Eight small coils in each pump sense the position of a levitated shaft. Opposite coils work in series as a bridge, so they must be alike.
- The coil sits on a straight iron pole, 6 mm wide and 4 mm long in the shaft's direction, which runs from radius 17.4 to a ring at radius 30.5.
- It goes on from the bore, finished.
- Leave 0.2 mm round the pole for insulation.
- Stay outside radius 18, where the shaft turns.
- Other windings begin 7 mm above or below the pole's middle plane.
- At least 250 turns, 0.05 A.
- Everything is cast in epoxy afterwards; no fast-outgassing materials.
- 4,000 a year.

A machine-wound, impregnated coil keeps its shape while it is slid onto the pole, and comes out the same each time, as the bridge needs.

The opening is 6.4 × 4.4 mm, 0.2 clear of the pole on each side. The coil is 9 mm long along the pole, from radius 20 to 29. That leaves 1.5 mm to the iron ring on the pole's middle line, and 1.0 mm at the coil's sides, where the ring curves in; it keeps copper 2.6 mm back from the pole's tip.

With 2.3 mm of build it measures 11 × 9 mm outside, so it reaches 4.5 mm from the middle plane of the 7 allowed. The corners are rounded at 2.5 mm, as wire lies naturally.

I wind 300 turns of 0.2 mm wire: 9.4 mm² of copper in a 20.7 mm² window, a fill of 0.46, which leaves room for enamel and paper. At 0.05 A and about 5 Ω the heat is some 12 mW.

The part in FreeCAD (millimetres):

```python
"""Sensor coil. z runs outward along the pole, from 0 at radius 20; y runs along the shaft."""

import FreeCAD as App
import Part
from FreeCAD import Vector

COIL_R0 = 20
COIL_R1 = 29
POLE_LINER = 0.2
length = 4
pole_w = 6
coil_build = 2.5
hollow = True


def rounded_block(x, y, r):
    height = COIL_R1 - COIL_R0
    block = Part.makeBox(x, y, height, Vector(-x / 2, -y / 2, 0))
    upright = [e for e in block.Edges if e.BoundBox.ZLength > height / 2]
    return block.makeFillet(r, upright)


# drawn as one with the 0.25 aramid paper that it is wound on
coil = rounded_block(pole_w + 2 * coil_build, length + 2 * coil_build, coil_build)
if hollow:
    coil = coil.cut(rounded_block(pole_w + 2 * POLE_LINER, length + 2 * POLE_LINER, 0.3))

result = coil
Part.show(result)
```
